Two vertical arms on a take-out robot are each driven up and down by a toothed rack, so 600 racks are needed a year. The rack lies along an aluminium arm, on a floor 15 mm wide, with a rib at least 9 mm high along one side. It meshes with hardened gears of module 2, 20 degrees, 20 mm wide. The mesh point moves over 720 mm of its length at up to 3 m/s, and the drive pushes with 1,090 N at its peak. It runs open, with grease. One design should serve both arms.

Length comes first: 720 mm of mesh travel plus about 20 mm at each end gives 121 teeth, or 760 mm. The floor sets a 15 mm square section.

Under the peak force a tooth sees roughly 1,090 / (15 · 2 · 0.48) = 76 MPa at its root, which is mild for 42CrMo4. Wear and straightness matter more. I therefore buy the bar already quenched and tempered, saw it, then cut the teeth and drill. Hardening a slim rack afterwards would bow it.

Screws from above would land in the teeth, so eight M4 go through the side into the arm's rib, 100 mm apart. Their holes lie 5 mm above the back: low enough to leave 3 mm of steel under the tooth roots, and well inside the 9 mm rib.

CAD program (CadQuery, mm):

```python
"""Lift rack."""

import math
import cadquery as cq

CLEAR = {3: 3.4, 4: 4.5, 5: 5.5, 6: 6.6, 8: 9, 10: 11, 12: 13.5}
MODULE = 2
PRESSURE_ANGLE = 20
BACKLASH = 0.1
TOOTH_PITCH = math.pi * MODULE
RACKS = {"traverse": dict(side=20, teeth=171, screw=5, back=7.5, step=100), "kick": dict(side=15, teeth=134, screw=4, back=5, step=110), "lift": dict(side=15, teeth=121, screw=4, back=5, step=100)}


def rack_holes(kind):
    length, step = RACKS[kind]["teeth"] * TOOTH_PITCH, RACKS[kind]["step"]
    count = int((length - 40) // step)
    return [round((length - count * step) / 2) + i * step for i in range(count + 1)]


kind = "lift"

side, teeth, size = (RACKS[kind][k] for k in ("side", "teeth", "screw"))
slope, gap = math.tan(math.radians(PRESSURE_ANGLE)), TOOTH_PITCH / 4 + BACKLASH / 2
flank = [(-gap - slope * MODULE, MODULE), (-gap + slope * 1.25 * MODULE, -1.25 * MODULE)]
flank += [(-x, z) for x, z in reversed(flank)]
top = [((k + 0.5) * TOOTH_PITCH + x, z) for k in range(teeth) for x, z in flank]

bar = (
    cq.Workplane("XZ")
    .polyline([(0, MODULE), (0, MODULE - side), (teeth * TOOTH_PITCH, MODULE - side), (teeth * TOOTH_PITCH, MODULE), *reversed(top)])
    .close()
    .extrude(side / 2, both=True)
)
holes = (
    cq.Workplane("XZ")
    .pushPoints([(s, MODULE - side + RACKS[kind]["back"]) for s in rack_holes(kind)])
    .circle(CLEAR[size] / 2)
    .extrude(side, both=True)
)

result = bar.cut(holes)
```
